Between a robot's forearm tube and its wrist we need a joining piece that also holds the bearing of the wrist's drive shafts.

Datum: the forearm's front face, positive forward. The forearm has a 118 mm bore, 10 mm deep, and twelve M6 threads on a 142 mm circle; its flange is 156 mm across. The wrist body seats at 27, with an 84 mm pilot bore 9 mm deep and a 78 mm room beyond it. Its 142 mm flange brings eight M6 screws on a 126 mm circle, in two groups of four at 18° spacing, one at the top and one at the bottom, each centred midway between two of the forearm's threads.

A sealed 6006 bearing (55 mm outside, 13 wide) lies from 22 to 35. It locates the shafts both ways, so it must not creep. The shaft behind it is 35 mm thick. The wrist is full of grease, and the forearm must stay dry.

Loads: 600 N m of bending, 650 N m of torsion. Light weight counts. 40 a year.

Everything here is round and shares one axis, so the piece is turned from 6061-T6 in two chuckings, and the screw holes are finished on the mill.

A 117.9 mm spigot enters the forearm and an 83.96 mm one the wrist. The forearm's screws go in from the front. Their heads sink 13 mm below the front face, because the wrist's flange then reaches over them. The wrist's own screws find M6 threads 14 mm deep. Torsion puts 650 / 0.063 / 8 = 1.3 kN on each, which friction carries.

The bearing sits in the front spigot against a shoulder at 22 mm. The spigot ends at 34.8, so the outer ring of a bearing of full width stands 0.2 mm proud. A ring screwed to four M4 threads there nips it. A 6006 may be up to 0.12 mm narrower, which still leaves 0.08 mm to nip. With the spigot ending at 34.9, such a bearing would lie 0.02 mm below its end, where the ring couldn't hold it. An O-ring groove round the same spigot keeps the grease out of the joint. The bearing's own seals keep it out of the forearm. Behind, the bore widens to 96 mm to save weight.

CAD program (CadQuery, mm):

```python
"""Wrist adapter. z = 0 is the forearm's front face; z, called UP here, points forward, and y points to the top."""

import math
import cadquery as cq

PLAY, WIDE_PLAY = 0.04, 0.1  # off the wrist's spigot, and off the forearm's wider one
SEAT = 0.01  # off the bearing's housing, N7
LEAD_IN = 0.5
DRILL_POINT = 140
PITCH = {3: 0.5, 4: 0.7, 5: 0.8, 6: 1, 8: 1.25, 10: 1.5, 12: 1.75, 16: 2, 20: 2.5, 24: 3}  # ISO 261
CLEARANCE = {3: 3.4, 4: 4.5, 5: 5.5, 6: 6.6, 8: 9, 10: 11, 12: 13.5, 16: 17.5, 20: 22}  # ISO 273
COUNTERBORE = {4: 8, 5: 10, 6: 11, 8: 15, 10: 18, 12: 20, 16: 26, 20: 33}  # DIN 974
BEARINGS = {"6801": (12, 21, 5), "6001": (12, 28, 8), "6204": (20, 47, 14), "6006": (30, 55, 13), "6812": (60, 78, 10), "6016": (80, 125, 22),
            "32008": (40, 68, 19), "32914": (70, 100, 20)}  # bore, outside, width

FOREARM = 1100
O_GROOVE = 1.6
O_GROOVE_WIDTH = 2.65
CROSS_X = -110  # the cross axis at the root of the wrist fork
LARGE_MITRE = (2.5, 28, 25, 50, 46, 30, 8)
MITRE_APEX = FOREARM + CROSS_X  # where the axes of the wrist's mitre gears meet, from the elbow
TUBE_BEARING_X = MITRE_APEX - LARGE_MITRE[3] - BEARINGS["6006"][2]
ADAPTER_X, WRIST_X = -195, -168  # from the wrist centre
FOREARM_END = FOREARM + ADAPTER_X
ADAPTER_RING, ADAPTER_SPIGOT, WRIST_SPIGOT = (142, 6, 12), 118, 84
ADAPTER_LENGTH = WRIST_X - ADAPTER_X
ADAPTER_SHOULDER = TUBE_BEARING_X - FOREARM_END
CLAMP_FACE = ADAPTER_SHOULDER + BEARINGS["6006"][2]
CLAMP_NIP = 0.2  # the bearing may be 0.12 narrower, and must still stand proud
CLAMP_RING = (65, 4, 4)
ADAPTER_END = CLAMP_FACE - CLAMP_NIP
WRIST_BOLT_CIRCLE, WRIST_BOLT_ANGLES = 126, [pole + a for pole in (90, 270) for a in (-27, -9, 9, 27)]


def tapped(thread, depth):
    """What one blind tapped hole takes away, below z = 0."""
    pitch = PITCH[thread]
    r = round(thread - pitch + 0.01, 1) / 2
    drilled = depth + 2 * pitch
    point = r / math.tan(math.radians(DRILL_POINT / 2))
    return (
        cq.Workplane("XZ")
        .polyline([(0, 0), (thread / 2, 0), (thread / 2, -depth), (r, -depth), (r, -drilled), (0, -drilled - point)])
        .close()
        .revolve(360, (0, 0), (0, 1))
        .val()
    )


spigot = (ADAPTER_SPIGOT - WIDE_PLAY) / 2
wrist_spigot = (WRIST_SPIGOT - PLAY) / 2
housing = (BEARINGS["6006"][1] - SEAT) / 2
groove = WRIST_SPIGOT / 2 - O_GROOVE
groove_start = ADAPTER_LENGTH + 2.5
groove_end = groove_start + O_GROOVE_WIDTH

# Outside and inside, with a lead-in at every square edge
profile = [
    (spigot - LEAD_IN, -8), (spigot, -8 + LEAD_IN), (spigot, 0),
    (78 - LEAD_IN, 0), (78, LEAD_IN), (78, 15 - LEAD_IN), (78 - LEAD_IN, 15),
    (70, 15), (70, ADAPTER_LENGTH - LEAD_IN), (70 - LEAD_IN, ADAPTER_LENGTH),
    (wrist_spigot, ADAPTER_LENGTH),
    (wrist_spigot, groove_start), (groove, groove_start), (groove, groove_end), (wrist_spigot, groove_end),
    (wrist_spigot, ADAPTER_END - LEAD_IN), (wrist_spigot - LEAD_IN, ADAPTER_END),
    (housing + LEAD_IN, ADAPTER_END), (housing, ADAPTER_END - LEAD_IN), (housing, ADAPTER_SHOULDER),
    (24 + LEAD_IN, ADAPTER_SHOULDER), (24, ADAPTER_SHOULDER - LEAD_IN), (24, 10 + LEAD_IN), (24 + LEAD_IN, 10),
    (48, 10), (48, -8 + LEAD_IN), (48 + LEAD_IN, -8),
]
adapter = cq.Workplane("XZ").polyline(profile).close().revolve(360, (0, 0), (0, 1))

wrist_face = cq.Workplane("XY", origin=(0, 0, ADAPTER_LENGTH))
clamp_face = cq.Workplane("XY", origin=(0, 0, ADAPTER_END))

# bolt holes
circle, thread, count = ADAPTER_RING
adapter = (
    adapter.copyWorkplane(wrist_face)
    .polarArray(circle / 2, 15, 360, count)
    .cboreHole(CLEARANCE[thread], COUNTERBORE[thread], 13)
)

# wrist threads
wrist_thread = tapped(6, 14)
adapter = (
    adapter.copyWorkplane(wrist_face)
    .pushPoints([
        (WRIST_BOLT_CIRCLE / 2 * math.cos(math.radians(a)), WRIST_BOLT_CIRCLE / 2 * math.sin(math.radians(a)))
        for a in WRIST_BOLT_ANGLES
    ])
    .cutEach(lambda loc: wrist_thread.moved(loc), True)
)

# clamp threads
circle, thread, count = CLAMP_RING
clamp_thread = tapped(thread, 11)
adapter = (
    adapter.copyWorkplane(clamp_face)
    .polarArray(circle / 2, 45, 360, count)
    .cutEach(lambda loc: clamp_thread.moved(loc), True)
)

result = adapter
```
